The forearm swings in a forked lower arm, with three motors at its rear and the wrist at its front. Datum: elbow axis on the mid-plane; x rearward, y across, z up.

- Fork slot: 140 mm wide.
- Reducer output at y = −53: 128 mm diameter, nine M10 screws on 98 mm.
- Bearing at the other side: 115 × 13 mm; its outer ring turns under load.
- Motor plate: 128 × 404 mm at x = 233.
- Wrist adapter at x = −305: spigot 48 mm, eight M6 screws on 64 mm.
- Drive shafts run along x in a 40 mm guard tube. Their bearing, 47 × 9 mm, sits just ahead of x = 141 and goes in from the rear.
- Stop buffers 40 mm across, at y = ±90; one pair is met at x = −168.
- An 18 mm cable bundle enters at the bearing side and leaves on top.
- Elbow torque: 225 N m steady, 1,030 N m peak.
- 300 a year.

Shafts, cables and bearings all need room inside, so the forearm is a closed shell. It is sand cast in A356 over a core that passes out through both ends.

It is 128 mm wide, which leaves 6 mm each side in the fork. The side walls are 7 mm. From a tall motor box the body tapers to a round nose with the 48 mm wrist seat.

At the elbow, one boss takes the reducer and the other the bearing. That seat is bored 0.059 mm under 115 mm, because a loose ring would creep in aluminium. A bulkhead at x = 141 holds the shaft bearing in a 47.02 mm bore, into which it slides from the rear.

The buffers stand wider than the slot, so a ramp on each side spreads to a lug in front of the fork.

A raised spine on top gives thread depth for the cable gland, a plug and a breather. Ports in the sides of the motor box reach the pulleys and the shaft coupling.

CAD program (CadQuery, mm):

```python
"""Forearm."""

import math
import cadquery as cq


class Holes:
    def __init__(self, face, at, d, depth, tap=0, sink=None, pitch=None):
        self.face, self.at, self.d, self.depth = face, at, d, depth
        self.tap, self.sink, self.pitch = tap, sink, pitch


class Bore:
    def __init__(self, face, steps):
        self.face, self.steps = face, steps


def up(z, x=0, y=0):
    return cq.Plane((x, y, z), (1, 0, 0), (0, 0, 1))


def down(z, x=0, y=0):
    return cq.Plane((x, y, z), (1, 0, 0), (0, 0, -1))


def near(y, x=0, z=0):
    """A face on the reducer's side (-y), y from the robot's middle plane."""
    return cq.Plane((x, -y, z), (1, 0, 0), (0, -1, 0))


def far(y, x=0, z=0):
    """A face on the cable side."""
    return cq.Plane((x, y, z), (-1, 0, 0), (0, 1, 0))


def back(x, y=0, z=0):
    return cq.Plane((x, y, z), (0, 1, 0), (1, 0, 0))


def front(x, y=0, z=0):
    return cq.Plane((x, y, z), (0, -1, 0), (-1, 0, 0))


def polar(d, angles):
    return tuple((d / 2 * math.cos(math.radians(a)), d / 2 * math.sin(math.radians(a))) for a in angles)


def circle(d, count, start=0):
    return polar(d, [start + 360 * k / count for k in range(count)])


def paired(*points):
    """Each point and its mirror image across the face's y axis."""
    return tuple((side * x, y) for x, y in points for side in (-1, 1))


CENTRE = ((0, 0),)
STOCK = 3
LEAD_IN = 0.5
EDGE_BREAK = 0.5
DRAFT = 1
SLIDE = 0.02
CAP_D = 52
PITCH = {3: 0.5, 4: 0.7, 5: 0.8, 6: 1, 8: 1.25, 10: 1.5, 12: 1.75, 16: 2}
ALLOY_PRESS = {47: 0.033, 115: 0.059, 150: 0.068}  # seats of outer rings that turn under load in warm aluminium: 47 N7, 115 P7 and 150 P7 (ISO 286)
TOP_GLAND_D = 32
ARM_PIN = 8
A3_OUTPUT, A3_OUTPUT_AT = 128, circle(98, 9, 10)
A3_Y = 53  # output face
FOREARM_BOSS_Y = A3_Y - 25
CAP_SEAT = 23
CAP_LEDGE = 38
LUG_TOP = 54
FOREARM_Y, FOREARM_WALL, NOSE_X, NOSE_R, CONE_X, CONE_R = 64, 7, -305, 63, -222, 88
BOX_X0, BOX_X1, BOX_Z, RIDGE_Z, BULKHEAD_X = 133, 233, 203, 172, 141
WRIST_BELT = 130
FOREARM_DRIVE_BORE = Bore(near(FOREARM_Y), ((A3_OUTPUT, FOREARM_Y - A3_Y), (CAP_D, FOREARM_Y - A3_Y + CAP_SEAT), (CAP_LEDGE, FOREARM_Y - FOREARM_BOSS_Y)))
FOREARM_OUTLET = Holes(down(-139, 0, 9 - A3_Y), CENTRE, 12, 115, 24, (20, 9), 1.5)
FOREARM_TAPS = Holes(near(A3_Y), A3_OUTPUT_AT, 10, A3_Y - FOREARM_BOSS_Y, A3_Y - FOREARM_BOSS_Y)
FOREARM_BEARING_BORE = Bore(far(FOREARM_Y), ((115 - ALLOY_PRESS[115], 14), (107, 20)))
FOREARM_MASTER = Holes(far(FOREARM_Y), ((0, 83),), ARM_PIN, FOREARM_WALL)
RETAINER = (43, 92, 2)  # holds the outer ring of the bulkhead bearing
BULKHEAD_BORE = Bore(back(BULKHEAD_X + STOCK), ((RETAINER[1] + 2, STOCK), (47 + SLIDE, 12), (40.1, 24)))
RETAINER_TAPS = Holes(back(BULKHEAD_X), circle(80, 4, 45), 4, 10, 10)
NOSE_PILOT = 48
NOSE_BORE = Bore(front(NOSE_X), ((NOSE_PILOT, 20),))
NOSE_TAPS = Holes(front(NOSE_X), circle(64, 8, 22.5), 6, 18, 14)
SERVICE_BORES = [Bore(far(FOREARM_Y, x, z), ((CAP_D, 16),)) for x, z in ((202, 18), (172, WRIST_BELT), (172, -WRIST_BELT))]
SIGHT_X = 208
SIGHT_AT = ((0, 122), (0, 8), (0, -136))
SIGHT_SIZE = (36, 16)
COUPLING_PORT, COUPLING_PORT_SIZE = near(FOREARM_Y, 212, -28), (28, 26, 7)
BOX_FIXING = Holes(near(FOREARM_Y, 148, 184), CENTRE, 8, FOREARM_WALL + 2, FOREARM_WALL + 2, (16, 1))
CONE_FIXING = Holes(near(76, -276), CENTRE, 8, 16, 16, (16, 7))
PLATE_AT = paired((56, 190), (56, 65), (56, -65), (56, -190))
BOX_TAPS = Holes(back(BOX_X1), PLATE_AT, 6, 15, 12)
BOX_DOWELS = Holes(back(BOX_X1), ((0, 194), (0, -194)), 6, 10)
SPINE_ANGLE = math.radians(15)
SPINE = cq.Plane((0, 0, 143), (math.cos(SPINE_ANGLE), 0, math.sin(SPINE_ANGLE)), (-math.sin(SPINE_ANGLE), 0, math.cos(SPINE_ANGLE)))
FOREARM_GLAND = Holes(SPINE, ((30, 0),), TOP_GLAND_D, 22, 22, (50, 3), 1.5)
FOREARM_PLUG = Holes(SPINE, ((-72, 0),), 12, 22, 22, (20, 2), 1.5)
BREATHER_TAP = Holes(SPINE, ((108, 0),), 12, 22, 22, (30, 2), 1.5)
BOX_CLIP_PAD, BOX_CLIP_PAD_SIZE = up(BOX_Z - 1, 224, 16), (30, 72)
BOX_CLIP = Holes(BOX_CLIP_PAD, ((0, 5),), 5, 16, 16)
BOX_EARTH = Holes(BOX_CLIP_PAD, ((0, 24),), 6, 16, 16)


def outline(face, points, radius=0):
    """A polygon on a face, its corners rounded."""
    sketch = cq.Sketch().polygon([*points, points[0]])
    if radius:
        sketch = sketch.vertices().fillet(radius)
    return cq.Workplane(face).placeSketch(sketch)


def oblong(face, wide, high, radius):
    return cq.Workplane(face).placeSketch(cq.Sketch().rect(wide, high).vertices().fillet(radius))


def spin(points, face=up(0)):
    """Revolves a half section (radius, height, and a corner radius if it has one) about the face's z axis."""
    section = cq.Sketch().polygon([p[:2] for p in [*points, points[0]]])
    for p in points:
        if len(p) > 2:
            section = section.reset().vertices(cq.NearestToPointSelector((p[0], p[1], 0))).fillet(p[2])
    plane = cq.Plane(face.origin, face.xDir, -face.yDir)
    return cq.Workplane(plane).placeSketch(section).revolve(360, (0, 0, 0), (0, 1, 0))


def bore(body, *bores):
    """Stepped bores, each step with its lead-in."""
    for b in bores:
        points, top = [(0, 0)], 0
        for d, depth in b.steps:
            points += [(d / 2 + LEAD_IN, -top), (d / 2, -top - LEAD_IN), (d / 2, -depth)]
            top = depth
        body = body.cut(spin(points + [(0, -top)], b.face))
    return body


def core(body, *bores):
    """The same bores as they are cast, with stock on walls and shoulders."""
    for b in bores:
        points, top = [(0, 2 * STOCK)], -2 * STOCK
        for d, depth in b.steps:
            floor = depth + (STOCK + 1 if (d, depth) == b.steps[-1] else -STOCK)
            if floor > 0:
                points += [(d / 2 - STOCK, -top), (d / 2 - STOCK, -floor)]
                top = floor
        body = body.cut(spin(points + [(0, -top)], b.face))
    return body


def drill(body, *patterns):
    """Clearance holes, counterbores, and threads at their major diameter over the tap drill."""
    for h in patterns:
        steps = [h.sink] * bool(h.sink) + [(h.d, h.tap or h.depth)]
        if 0 < h.tap < h.depth:
            steps.append((h.d - (h.pitch or PITCH[h.d]), h.depth))
        tops = [0] + [depth for _, depth in steps]
        hole = spin([(0, 0), *[p for (d, depth), top in zip(steps, tops) for p in ((d / 2, -top), (d / 2, -depth))], (0, -h.depth)]).val()
        body = body.cut(cq.Workplane(h.face).pushPoints(h.at).eachpoint(lambda loc: hole.moved(loc), True))
    return body


def drafted(sketch, amount, draft=DRAFT, edge=0):
    """A sketch drawn out both ways with draft from the middle plane, its far edges rounded."""
    half = sketch.extrude(amount, taper=draft)
    if edge:
        half = half.faces("<Y").edges().fillet(edge)
    return half.mirror("XZ", union=True)


def forearm_side(face, wall, x1):
    """The wedge between the cone and the motor box."""
    slope = (RIDGE_Z - CONE_R) / (BOX_X0 - CONE_X)
    z0, z1 = CONE_R - 14 - wall, RIDGE_Z - wall + slope * (x1 - BOX_X0)
    return outline(face, [(CONE_X - 14 + wall, -z0), (x1, -z1), (x1, z1), (CONE_X - 14 + wall, z0)], 26 - wall)


# Outside
spine_side = cq.Plane(SPINE.origin, SPINE.xDir, -SPINE.yDir)
gland_face = cq.Plane(SPINE.toWorldCoords(FOREARM_GLAND.at[0]), SPINE.xDir, SPINE.zDir)
forearm = (
    drafted(forearm_side(near(0), 0, BOX_X0 + 50), FOREARM_Y, draft=2, edge=20)
    .union(drafted(outline(near(0), [(BOX_X0, -BOX_Z), (BOX_X1 + 40, -BOX_Z), (BOX_X1 + 40, BOX_Z), (BOX_X0, BOX_Z)], 12), FOREARM_Y, edge=5))
    .union(drafted(outline(spine_side, [(-240, -40), (160, -40), (160, 0), (-240, 0)], 14), 19, draft=3, edge=5))
    .union(spin([(0, -20), (25, -20), (24, 0), (0, 0)], gland_face))
    .union(spin([(0, NOSE_X - STOCK), (NOSE_R - 1, NOSE_X - STOCK), (CONE_R, CONE_X, 30), (50, CONE_X + 62), (0, CONE_X + 62)], back(0)))
)
# A ramp on each side ends in the lug that meets the elbow buffer
for side in (-1, 1):
    ramp = drafted(outline(near(0), [(CONE_X - 6, -99), (-157, 2), (-144, LUG_TOP), (CONE_X - 6, LUG_TOP)], 8), 110, draft=2)
    plan = outline(up(0), [(CONE_X - 10, side * 40), (-130, side * 40), (-130, side * 106), (-170, side * 106), (CONE_X - 10, side * 82)])
    forearm = forearm.union(ramp.intersect(plan.extrude(100, both=True)))

# Room inside
inner = FOREARM_Y - FOREARM_WALL
room = (
    forearm_side(near(inner), FOREARM_WALL + 2, BULKHEAD_X - 10).extrude(-2 * inner).faces("|Y").edges().fillet(13)
    .union(spin([(0, NOSE_X + 20), (NOSE_R - 2, NOSE_X + 20, 5), (CONE_R - 8, CONE_X - 1, 22), (44, CONE_X + 55), (0, CONE_X + 55)], back(0)))
    .cut(spin([(0, 0), (76, 0), (72, FOREARM_BOSS_Y - FOREARM_Y, 6), (0, FOREARM_BOSS_Y - FOREARM_Y)], near(FOREARM_Y)))
    .cut(oblong(down(-60, 0, -A3_Y), 22, 40, 10).extrude(90))
    .cut(spin([(0, 0), (70, 0), (67, -20, 4), (0, -20)], far(FOREARM_Y)))
    .union(oblong(back(BULKHEAD_X - 1), 2 * inner, 2 * BOX_Z - 18, 8).extrude(BOX_X1 - BULKHEAD_X - 17).faces("|X").edges().fillet(5))
    .union(oblong(back(BOX_X1 - 30), 2 * inner - 16, 2 * BOX_Z - 32, 10).extrude(40))
    .cut(spin([(0, 0), (43, 0), (49, -6), (36, -14), (31, -24), (0, -24)], BULKHEAD_BORE.face))
)
forearm = core(forearm.cut(room), FOREARM_DRIVE_BORE, FOREARM_BEARING_BORE, BULKHEAD_BORE, NOSE_BORE)

# End faces, their rims chamfered
for face, end in ((back(BOX_X1), ">X"), (front(NOSE_X), "<X")):
    forearm = forearm.cut(cq.Workplane(face).rect(1000, 1000).extrude(50))
    rim = forearm.faces(end).val().outerWire()
    forearm = forearm.newObject(rim.Edges()).chamfer(EDGE_BREAK)

forearm = bore(forearm, FOREARM_DRIVE_BORE, FOREARM_BEARING_BORE, BULKHEAD_BORE, NOSE_BORE, *SERVICE_BORES)
forearm = (
    forearm
    .cut(cq.Workplane(near(FOREARM_Y, SIGHT_X)).pushPoints(SIGHT_AT).slot2D(*SIGHT_SIZE).extrude(-18))
    .cut(oblong(COUPLING_PORT, *COUPLING_PORT_SIZE).extrude(-18))
    .cut(oblong(BOX_CLIP_PAD, *BOX_CLIP_PAD_SIZE, 10).extrude(2))
)
forearm = drill(forearm, FOREARM_TAPS, FOREARM_OUTLET, FOREARM_MASTER, NOSE_TAPS, RETAINER_TAPS, BOX_TAPS, BOX_DOWELS, FOREARM_GLAND, FOREARM_PLUG, BREATHER_TAP,
                BOX_CLIP, BOX_EARTH, BOX_FIXING, CONE_FIXING)
mouth_r = BOX_FIXING.sink[0] / 2
forearm = forearm.cut(spin([(0, 0), (mouth_r + EDGE_BREAK, 0), (mouth_r - EDGE_BREAK, -2 * EDGE_BREAK), (0, -2 * EDGE_BREAK)], BOX_FIXING.face))

result = forearm
```
